A robot hand is taken off its arm often. This part stays on the arm and receives the hand. Datum: the hand's rear face, on the wrist axis, z toward the arm; angles about that axis.

- Hand side: a spigot of 37.95 mm diameter, 9 mm long, with four M3 radial threads at z 5, at 18, 108, 198 and 288°. Its end has a slot 5.05 mm wide and 4 mm deep at 90°, open to the rim.
- Arm side: ISO 9409-1-31.5-4-M5. Four M5 threads on a 31.5 mm circle at 45, 135, 225 and 315°, a 20 mm pilot bore, and a 5 mm pin hole at 90°.
- M5 low heads: 8.5 mm across, 3.5 mm high.
- The hand must fit one way round only.
- Load: 2.4 kg with its centre 150 mm out, held level.
- 60 a year, indoors.

The load is 2.4 × 9.81 × 0.15 = 3.5 N m, which a close-fitting cup takes on its wall and floor, so the screws mainly keep the hand in. The cup is turned from 6061, then milled and drilled, and anodised.

Its bore is 38 mm and its outside 43 mm. That wall of 2.5 mm is enough to sink the countersunk M3 heads. The cup starts 1 mm off the hand's face, so the spigot seats on the floor and not on the rim.

The floor is 6.5 mm thick. The M5 heads lie 3.7 mm deep in it, clear of the spigot, with 2.8 mm of metal under them. Their 9 mm counterbores cut into the cup's wall and leave 1.25 mm there, so the heads pass straight in.

A 19.98 mm pilot, 2.5 mm long, centres the cup on the arm. One through hole holds a 5 mm pin that locates both the cup on the arm and the hand in the cup.

The part in build123d (millimetres):

```python
"""Arm adapter. A cup that is screwed to the arm's tool flange before the hand goes in."""

import math
from build123d import *

M3_CLEAR = 3.4
SHAFT_CHAMFER = 0.3
LEAD_IN = 0.4
PRESS = 0.03
COUNTERSINK = 6.8
WRIST_D = 38
WRIST_LENGTH = 9
WRIST_HOLE = 12
WRIST_CHAMFER = 0.5
RADIAL_AT = 5
RADIAL_ANGLES = range(18, 360, 90)
ADAPTER_D, ADAPTER_FROM, ADAPTER_FLOOR, ADAPTER_CHAMFER = 43, 1, 6.5, 1
ISO_CIRCLE = 31.5
ISO_PILOT = 19.98
ISO_PILOT_LENGTH = 2.5
ISO_PIN = 5
ISO_PIN_ANGLE = 90
M5_CLEAR, M5_COUNTERBORE, M5_SEAT = 5.5, 9, 3.7  # for low heads, DIN 7984


def polar(r, angle, x=0, y=0):
    return x + r * math.cos(math.radians(angle)), y + r * math.sin(math.radians(angle))


def along_x(x, y, z):
    """Places a piece with its z axis along +x."""
    return Location((x, y, z), (0, 90, 0))


def turned(profile):
    """A solid of revolution about z through the points (r, z)."""
    with BuildPart() as solid:
        with BuildSketch(Plane.XZ):
            Polygon(*profile, align=None)
        revolve(axis=Axis.Z)
    return solid.part


LOW = (Align.CENTER, Align.CENTER, Align.MIN)
UPSIDE_DOWN = Rot(180, 0, 0)


def lead_in(d, size=LEAD_IN):
    """The chamfer at the mouth of a hole that looks along +z."""
    return turned([(0, 0), (d / 2 + size, 0), (d / 2 - 0.1, -size - 0.1), (0, -size - 0.1)])


def radial_holes(d):
    """The mouths of the wrist's four radial holes on that diameter, looking out."""
    return [Rot(0, 0, angle) * along_x(d / 2, 0, RADIAL_AT) for angle in RADIAL_ANGLES]


ADAPTER_FACE = WRIST_LENGTH + ADAPTER_FLOOR
ISO_PIN_AT, ISO_SCREWS = polar(ISO_CIRCLE / 2, ISO_PIN_ANGLE), [polar(ISO_CIRCLE / 2, ISO_PIN_ANGLE + 45 + 90 * k) for k in range(4)]

with BuildPart() as adapter:
    with Locations((0, 0, ADAPTER_FROM)):
        Cylinder(ADAPTER_D / 2, ADAPTER_FACE - ADAPTER_FROM, align=LOW)
    chamfer(adapter.edges().group_by(Axis.Z)[-1], ADAPTER_CHAMFER)
    with Locations((0, 0, ADAPTER_FACE)):
        Cylinder(ISO_PILOT / 2, ISO_PILOT_LENGTH, align=LOW)
    chamfer(adapter.edges().group_by(Axis.Z)[-1], WRIST_CHAMFER)
    with Locations(Pos(0, 0, ADAPTER_FROM) * UPSIDE_DOWN):
        CounterBoreHole(WRIST_HOLE / 2, WRIST_D / 2, WRIST_LENGTH - ADAPTER_FROM)
        add(lead_in(WRIST_D, WRIST_CHAMFER), mode=Mode.SUBTRACT)
    with Locations(*[Pos(*at, ADAPTER_FROM) * UPSIDE_DOWN for at in ISO_SCREWS]):
        CounterBoreHole(M5_CLEAR / 2, M5_COUNTERBORE / 2, WRIST_LENGTH + M5_SEAT - ADAPTER_FROM)
    with Locations((*ISO_PIN_AT, ADAPTER_FACE)):
        Hole((ISO_PIN - PRESS) / 2)
        add(lead_in(ISO_PIN - PRESS, SHAFT_CHAMFER), mode=Mode.SUBTRACT)
    with Locations(*radial_holes(ADAPTER_D)):
        CounterSinkHole(M3_CLEAR / 2, COUNTERSINK / 2, ADAPTER_D - WRIST_D, 90)

result = adapter.part
```
